We need the pressure pipe of a flanged vortex flow meter, 3,000 a year. Datum: the pipe's axis, x = 0 at mid-length, flow toward +x.

- Flanges: raised faces at x = ±100, backs at ±80. Each has a 58 mm socket from its back to a floor at ±94, and a 50 mm bore beyond. The pipe must centre both flanges and set their distance.
- Shedder bar: upright across the bore. Its section is 14 wide from x = -27 to -25, then tapers to 6.0 at x = -9. Its ends lie 26.5 from the axis, and the wall must hold it square.
- Sensor pad: sits on top at x = 0 with a saddle of 60.3 mm diameter and a 14 mm pilot that reaches the bore.
- Welds: both slots are filled over the bar's ends, flush with the pipe's outside, before the pad goes on. The pad gets a fillet all round and a seal weld round its pilot in the bore, and each flange a fillet behind its back.

It carries 16 bar, 24 on test, up to 180 °C, with 500 N m of bending from misaligned pipes. Water, air and steam pass through, and it is hosed outside.

Wet steam and hosing call for stainless: 304 thick-walled 2 inch pipe, whose 60.3 mm outside already suits the saddle. Boring it to 50 leaves a 5.15 mm wall.

The ends are turned to 57.8 over 12.5 mm, which gives 0.1 mm of play all round in the sockets and shoulders exactly 160 apart. The tube is 185 long, so it stops 1.5 short of each socket floor. With a 2.5 mm bevel at the bore, that leaves room for a second weld from inside.

Both bar slots are one trapezium, 0.1 larger all round than the bar, broached through both walls in one stroke. They line up, and they take the bar only one way round. The pilot hole is 14.4.

The turned ends are the weakest full ring: 500 N m over 8,340 mm³ is 60 MPa, and 24 bar gives 15 MPa of hoop stress. Hot 304 yields near 130.

CAD program (CadQuery, mm):

```python
"""Flow tube."""

from math import radians, tan
import cadquery as cq

LENGTH = 200
BORE = 50
TUBE_D = 60.3
FLANGE_T = 20
END_D = 57.8
END_L = 12.5
END_BEVEL = 2.5  # the tube ends 1.5 short of the socket's floor, bevelled for a second weld from the bore
TUBE_L = LENGTH - 2 * (FLANGE_T - END_L)
PILOT_HOLE = 14.4
BAR_W, BAR_L, BAR_LAND, BAR_TAPER, BAR_X = 14, 18, 2, 14, -27
BAR_PLAY = 0.1


def slope(angle):
    return tan(radians(angle))


def bar_section(play=0):
    """The bluff bar's trapezium, broad face upstream; with play, that of its slots."""
    tail = BAR_W / 2 - (BAR_L - BAR_LAND) * slope(BAR_TAPER)
    section = cq.Workplane("XY").polyline([
        (BAR_X, -BAR_W / 2),
        (BAR_X + BAR_LAND, -BAR_W / 2),
        (BAR_X + BAR_L, -tail),
        (BAR_X + BAR_L, tail),
        (BAR_X + BAR_LAND, BAR_W / 2),
        (BAR_X, BAR_W / 2),
    ]).close()
    if play:
        section = section.offset2D(play, "intersection")
    return section


def along_pipe(d, length):
    return cq.Workplane("YZ").circle(d / 2).extrude(length / 2, both=True)


slot = bar_section(BAR_PLAY).extrude(TUBE_D, both=True)
pilot = cq.Workplane("XY").circle(PILOT_HOLE / 2).extrude(TUBE_D / 2)

result = (
    along_pipe(TUBE_D, TUBE_L - 2 * END_L)
    .union(along_pipe(END_D, TUBE_L))
    .cut(along_pipe(BORE, LENGTH))
    .faces("<X or >X")
    .edges(cq.selectors.RadiusNthSelector(0))
    .chamfer(END_BEVEL)
    .cut(slot)
    .cut(pilot)
)
```
